Ankle to sole: one structure per foot, 40 a year. Origin in the middle of the ankle axis; x across, y back, z up, mm.

- The shin's fork: inner faces x = ±18, ends 36 diameter, swinging from upright 50° forward and 40° back.
- Two needle bearings, 24 outside and 13 wide, outer faces at x = ±15.5. Thrust washers, 32 × 1.5, run against the fork with 0.1 play a side.
- A push rod's ball, 12 wide, is centred on x = 14, y = 40, z = 0. It sits on a hardened 8 mm pin that needs 13.5 of grip and has a head 1.5 high.
- Foot plate: top at z = −87.9, countersunk M5 screws from below at x = ±12, y = −99 and 12.
- The toe cover's opening is 44.8 wide.

The rod pulls with 3.75 kN when square to its lever, and 5.8 kN at 50° from square. The robot's 510 N may rest on the toes, 160 ahead of the ankle.

Ankle bearing, heel lever and instep have to stay true to each other, so I mill them as one piece from 7075 and anodise it.

The tongue is 35 mm wide and clears the fork by 0.5 mm a side. One bore of 23.98 mm takes both bearings tightly, against a lip at its far end. Recesses 1.1 mm deep hold the thrust washers and give the 0.1 mm of play.

The heel lever is 16 mm thick, which puts its face against the ball at x = 8. At its root the square pull bends it with 3,750 × 19 / (16 × 23² / 6) = 50 MPa. At 50° from square the rod's offset adds about 64. The pin is pressed in from the far side, its head sunk into the lever.

The instep, 44 mm wide, runs 112 mm forward to carry toe loads. A window right through it leaves a 4 mm base and a sloping strut, with solid metal at the screws.

CAD program (CadQuery, mm):

```python
"""Foot beam. Instep, ankle tongue and heel lever in one. Here z = 0 is the ground; the ankle axis lies at ANKLE_Z, 94.9 above it."""

import math
import cadquery as cq


def cos(degrees):
    return math.cos(math.radians(degrees))


PITCH_Z = 1011
LOBES, THIGH, SHIN = 118, 424, 403  # hip pitch axis to knee drive; knee drive to knee; knee to ankle
ANKLE_LEVER = 40
CLUSTER_SLOPE, THIGH_SLOPE, SHIN_SLOPE = 38, 6, 5
ANKLE_Z = PITCH_Z - LOBES * cos(CLUSTER_SLOPE) - THIGH * cos(THIGH_SLOPE) - SHIN * cos(SHIN_SLOPE)
PITCH = {2.5: 0.45, 3: 0.5, 4: 0.7, 5: 0.8, 6: 1, 8: 1.25}  # ISO 261 coarse
LEAD_IN = 0.5
N7 = -0.016
BEARINGS = {"6800": (10, 19, 5), "6801": (12, 21, 5), "6902": (15, 28, 7), "6805": (25, 37, 7), "NA4901": (12, 24, 13), "NA4903": (17, 30, 13)}
SPAR = 17.5
SHIN_GAP = 18
PIVOT_EDGE = 15.5  # outer faces of the knee and ankle bearings
PIVOTS = {"Knee": ("NA4903", 22, 38), "Ankle": ("NA4901", 18, 32)}  # bearing; bore and outside of the ISO 6525 thrust washers
THRUST_T, THRUST_PLAY = 1.5, 0.1  # their thickness (-0.05), and their play on each side in the fork
BALL_W = 12
ROD_PIN = 8
ROD_PIN_FIT = 0.03
ROD_PIN_GRIP = 13.5  # their length in the lever
HEEL_X = 14
SOLE_T, FOOT_PLATE_T, HEEL_Y, INSTEP = 3, 4, 28, 22


def prism(corners, x0, x1):
    """An outline through corners (y, z, radius), each rounded by its radius, drawn along x from x0 to x1."""
    points = [cq.Vector(*c[:2]) for c in corners]
    line = cq.Workplane("YZ", origin=(x0, 0, 0)).moveTo(*corners[0][:2])
    for before, p, after, c in zip(points, points[1:], points[2:] + points[:1], corners[1:]):
        if len(c) > 2:
            a, b = (before - p).normalized(), (after - p).normalized()
            half = a.getAngle(b) / 2
            start, end = (p + way * (c[2] / math.tan(half)) for way in (a, b))
            middle = p + (a + b).normalized() * (c[2] / math.sin(half) - c[2])
            line = line.lineTo(start.x, start.y).threePointArc((middle.x, middle.y), (end.x, end.y))
        else:
            line = line.lineTo(p.x, p.y)
    return line.close().extrude(x1 - x0)


def rod(d, x0, x1, y=0):
    """A cylinder along x at the height of the ankle."""
    return cq.Workplane("YZ", origin=(x0, y, ANKLE_Z)).circle(d / 2).extrude(x1 - x0)


def lever(a, ra, b, rb, x0, x1):
    """A plate along x whose outline wraps two circles (y, z)."""
    a, b = cq.Vector(*a), cq.Vector(*b)
    way = (b - a).normalized()
    lean = (ra - rb) / (b - a).Length
    left, right = (way * lean + cq.Vector(-way.y, way.x) * (k * math.sqrt(1 - lean * lean)) for k in (1, -1))
    rim = [a + left * ra, b + left * rb, b + way * rb, b + right * rb, a + right * ra, a - way * ra]
    p = [(v.x, v.y) for v in rim]
    return (
        cq.Workplane("YZ", origin=(x0, 0, 0))
        .moveTo(*p[0])
        .lineTo(*p[1])
        .threePointArc(p[2], p[3])
        .lineTo(*p[4])
        .threePointArc(p[5], p[0])
        .close()
        .extrude(x1 - x0)
    )


OUT = 0.2  # a cutter starts this far outside its face
BEAM_SCREWS = [(x, y) for x in (-12, 12) for y in (-99, 12)]
FOOT_TOP = SOLE_T + FOOT_PLATE_T

beam = prism(((0, FOOT_TOP), (68, FOOT_TOP), (68, 18, 4), (26, 34, 8), (20, ANKLE_Z), (-18, ANKLE_Z), (-20, 70, 14), (-52, 53, 40),
              (-108, 33, 6), (-112, FOOT_TOP)), -INSTEP, INSTEP)
beam = beam.union(rod(37, -INSTEP, INSTEP)).union(lever((8, ANKLE_Z - 5), 13, (ANKLE_LEVER, ANKLE_Z), 9, -INSTEP, INSTEP))
beam = (
    beam.edges("|X")
    .edges(cq.selectors.BoxSelector((-1, 15, ANKLE_Z - 22), (1, 26, ANKLE_Z + 14)))
    .fillet(5.5)
)

for k in (1, -1):
    beam = beam.cut(prism(((-60, ANKLE_Z - 21), (80, ANKLE_Z - 21), (80, 140), (-60, 140)), k * SPAR, k * 30))
    beam = beam.cut(prism(((21, 140), (21, ANKLE_Z - 21, 3.2), (80, ANKLE_Z - 21), (80, 140)), k * (HEEL_X - BALL_W / 2), k * 30))
    beam = beam.cut(prism(((HEEL_Y - 1, 0), (80, 0), (80, 60), (HEEL_Y - 1, 60)), k * 6, k * 30))
beam = beam.cut(prism(((-40, 11), (4, 11, 7), (10, 68, 7), (-48, 45, 30), (-92, 30, 7), (-92, 11, 7)), -30, 30))

# One bore for two needle bearings, and on each side a recess for the thrust washer that takes the side loads and keeps the rings in.
bearing, _, washer = PIVOTS["Ankle"]
floor = SHIN_GAP - THRUST_T - THRUST_PLAY
od = BEARINGS[bearing][1]
beam = beam.cut(rod(od - 4, -30, 30))
for k in (1, -1):
    beam = beam.cut(rod(washer + 0.4, k * floor, k * SPAR))
seat_r = (od + N7) / 2
seat = (
    cq.Workplane("XY", origin=(0, 0, ANKLE_Z))
    .polyline([(floor + OUT, 0), (floor + OUT, seat_r + LEAD_IN + OUT), (floor - LEAD_IN, seat_r), (-PIVOT_EDGE, seat_r), (-PIVOT_EDGE, 0)])
    .close()
    .revolve(360, (0, 0, 0), (1, 0, 0))
)
beam = beam.cut(seat)

# For a pin that is pressed in from the far side of the lever; the ball lies against the lever at ball_x.
ball_x = HEEL_X - BALL_W / 2
beam = beam.cut(rod(12, ball_x - ROD_PIN_GRIP, -ball_x, ANKLE_LEVER))
beam = beam.cut(rod(ROD_PIN - ROD_PIN_FIT, ball_x + OUT, ball_x - ROD_PIN_GRIP - OUT, ANKLE_LEVER))

# tapped holes for the beam screws
m, depth = 5, 11
core, deep = (m - PITCH[m]) / 2, depth + 2 * PITCH[m]
tapped = (
    cq.Workplane("XZ", origin=(0, 0, FOOT_TOP))
    .polyline([(0, -OUT), (m / 2, -OUT), (m / 2, depth), (core, depth), (core, deep), (0, deep + 0.6 * core)])
    .close()
    .revolve(360, (0, 0, 0), (0, 1, 0))
)
for x, y in BEAM_SCREWS:
    beam = beam.cut(tapped.translate((x, y, 0)))

result = beam
```
